Between the guide blocks of a router's carriage and its back plate sit two spacers, one on the upper rail and one turned round on the lower; 600 are needed a year. Each joins two blocks, 90 mm apart and 48 mm high, with M6 threads 12 mm deep on a 35 mm square. The 140 mm wide plate must stand 20 mm ahead of them. Its M8 screws lie 20 mm to each side of the middle and 8 mm from the rail's axis toward the cross screw.

The cross screw is 55 mm from that axis, and a bearing housing of 44 mm diameter on it enters between the spacers. The screw's nut housing, 52 mm high and centred on the screw, is bolted to the plate between them. The lower spacer carries a buffer with an M6 × 10 stud on its right end, and the upper a home switch on its outer edge, by two M3 screws 11 mm apart, centred 45 mm to the left of the carriage's middle. A spacer takes up to about 500 N of pull.

I make both spacers to one drawing: a 140 × 20 × 52 mm block of 6061, faced from bar, drilled and anodised. Each has the buffer's thread and the switch's threads and uses one of the two, which is cheaper than keeping two parts.

The height covers the 48 mm blocks with 2 mm to spare at each edge. It leaves 29 mm to the screw's axis, so the bearing housing passes with 7 mm of air. The nut housing reaches 26 mm from that axis and has 3 mm, which is what limits the height.

The eight M6 heads must not touch the back plate, so they sink 10 mm. The 10 mm left under each head lets an M6 × 20 fill 10 of the block's 12 mm of thread. The plate's two M8 threads go right through the 20 mm. Shared among eight screws, the 500 N is about 60 N each.

CAD program (FreeCAD, mm):

```python
"""Riser."""

import FreeCAD as App
import Part
from FreeCAD import Vector

PITCH = {3: 0.5, 4: 0.7, 5: 0.8, 6: 1, 8: 1.25, 16: 2}
CLEARANCE = {3: 3.4, 4: 4.5, 5: 5.5, 6: 6.6, 8: 9}
COUNTERBORE = {4: 8, 5: 10, 6: 11, 8: 14}
BLOCK_SPAN = 90  # between the two blocks on a rail
SBR_TAPS = 35
BUFFER_M, BUFFER_STUD = 6, 10
CARRIAGE_W = 140
RISER_T, RISER_H, RISER_SINK = 20, 52, 10
RISER_BOLTS, RISER_BOLT_IN = 40, 8  # between the Z screw and the shafts, where a key reaches them to square Z
SENSOR_HOLES = 11
SENSOR_HOLES_AT = 29
X_SENSOR_X, X_SENSOR_Y = -45, 39
X, Y, Z = Vector(1, 0, 0), Vector(0, 1, 0), Vector(0, 0, 1)
SIDES = (-1, 1)


def grid(w, h, x=0, y=0):
    return [(x + a * w / 2, y + b * h / 2) for a in SIDES for b in SIDES]


def row(count, pitch):
    return [(i - (count - 1) / 2) * pitch for i in range(count)]


def tapped(m, depth, way, points, through=False):
    holes = [Part.makeCylinder(m / 2, depth, p, way) for p in points]
    if not through:
        holes += [Part.makeCylinder((m - PITCH[m]) / 2, depth + 3 * PITCH[m], p, way) for p in points]
    return holes


def clearance(m, depth, way, points, sink=0):
    holes = [Part.makeCylinder(CLEARANCE[m] / 2, depth, p, way) for p in points]
    if sink:
        holes += [Part.makeCylinder(COUNTERBORE[m] / 2, sink, p, way) for p in points]
    return holes


SENSOR = Vector(X_SENSOR_X, X_SENSOR_Y, RISER_H / 2)  # stands on its origin, under the middle of its front face
SENSOR_POINTS = [SENSOR + Vector(x, -SENSOR_HOLES_AT, 0) for x in row(2, SENSOR_HOLES)]
RISER_BLOCK_HOLES = clearance(6, RISER_T, Y, [Vector(x, 0, z) for at in row(2, BLOCK_SPAN) for x, z in grid(SBR_TAPS, SBR_TAPS, at)], RISER_SINK)
RISER_BUFFER_TAP = tapped(BUFFER_M, BUFFER_STUD + 1, X, [Vector(-CARRIAGE_W / 2, RISER_T / 2, 0)])  # on the lower riser it faces the right upright
RISER_HOLES = (
    RISER_BLOCK_HOLES + RISER_BUFFER_TAP
    + tapped(8, RISER_T, Y, [Vector(x, 0, -RISER_BOLT_IN) for x in row(2, RISER_BOLTS)], True)
    + tapped(3, 9, -Z, SENSOR_POINTS))

riser = Part.makeBox(CARRIAGE_W, RISER_T, RISER_H, Vector(-CARRIAGE_W / 2, 0, -RISER_H / 2))
for hole in RISER_HOLES:
    riser = riser.cut(hole)

result = riser.removeSplitter()
Part.show(result)
```
